Needed: the screw that pushes a slit's plunger, 60 a year. It works in air, greased.

Measure from the inner end of the nut's thread, positive outward. The bronze nut is threaded M6 × 0.5 from 0 to 8.5 mm. Inside that is the plunger's bore, 7.8 mm wide for the first millimetre, then 8 mm.

The plunger meets the screw with a hardened dome of 20 mm radius. The contact face must travel from −9.5 mm, slit shut, to −2 mm, slit fully open, where the screw itself must stop against the nut. The push reaches 75 N.

Outside, a thimble turns it with up to 0.2 N m. The thimble has a 5 mm bore, 7.2 mm deep. With the slit shut, the floor round that bore rests on the nut's outer end at 8.5 mm. An M4 set screw enters the thimble 4 mm beyond the floor. The thimble must not creep along the screw.

The dome touches at almost a point: 75 N on a 20 mm radius gives roughly 760 MPa of contact pressure. That calls for a hard face, so I turn the screw from 440C, then harden and grind its inner end.

That end is a collar 7.4 mm across and 2 mm thick. It is free in the plunger's bore but cannot pass the thread, so it stops the screw at the open end. The screw therefore goes in from the plunger's side. A 5.2 mm neck behind the collar gives the threading tool its run-out.

From contact face to thimble shoulder is 18 mm, as the shut position demands. At least 7 mm of thread stays engaged over the whole travel.

The stem is 4.97 mm thick and 7 mm long. A notch 4 mm wide, flat at 2.1 mm from the axis, takes the set screw, whose mark stays below the surface. The set screw's grip stops the thimble creeping. Tightened to 1 N m it presses with about 1250 N, which at a friction of 0.15 on both sides of the stem holds 375 N; 0.2 N m against the shut stop, greased, pushes with about 250 N. The notch's ends are only a catch, as the screw's 2.5 mm point has some 0.4 mm to slip before it meets one.

The model, in CadQuery:

```python
"""Micrometer screw. The collar's end face, which bears on the plunger's dome, is hardened and ground. The thimble's set screw stands in the notch.

z = 0 is that end face, not the inner end of the nut's thread, and z points outward. With the slit shut the face lies 9.5 mm inside the nut's thread.
"""

import cadquery as cq

RUN = 0.03
FLAT = 63
SLIT = 1.08
SLIT_MAX = 3
SLOPE = 0.2
GUIDE_D = 8
STROKE, LIFT = SLIT_MAX / (2 * SLOPE), SLIT / (2 * SLOPE)
SCALE_ZERO = 3.3
SCREW_D = 6
NUT_FLOOR = 11
NUT_H = 19.5
COLLAR_D, COLLAR_T, NECK_D, NECK_L, STEM_D, STEM_L = 7.4, 2, 5.2, 1.5, 5, 7
NOTCH_AT, NOTCH_W, NOTCH_FLAT = 4, 4, 2.1
THIMBLE_DEPTH = NUT_H - SCALE_ZERO
SCREW_Y = FLAT + NUT_FLOOR - STROKE + LIFT - COLLAR_T
THIMBLE_Y = FLAT + SCALE_ZERO + LIFT
SCREW_L = THIMBLE_Y + THIMBLE_DEPTH - SCREW_Y
SCREW_OUTSIDE = [(STEM_D - 0.8, SCREW_L + STEM_L), (STEM_D - RUN, SCREW_L + STEM_L - 0.4), (STEM_D - RUN, SCREW_L),
                 (SCREW_D, SCREW_L - 0.5), (SCREW_D, COLLAR_T + NECK_L), (NECK_D, COLLAR_T + NECK_L),
                 (NECK_D, COLLAR_T), (COLLAR_D, COLLAR_T), (COLLAR_D, 0)]


def turned(*corners):
    return (
        cq.Workplane("XZ")
        .polyline([(d / 2, z) for d, z in corners])
        .close()
        .revolve(360, (0, 0, 0), (0, 1, 0))
    )


def flat(offset, start, length):
    return (
        cq.Workplane("XY")
        .box(GUIDE_D, GUIDE_D, length, centered=(False, True, False))
        .translate((offset, 0, start))
    )


screw = turned((0, SCREW_L + STEM_L), *SCREW_OUTSIDE, (0, 0)).cut(
    flat(NOTCH_FLAT, SCREW_L + NOTCH_AT - NOTCH_W / 2, NOTCH_W)
)

result = screw
```
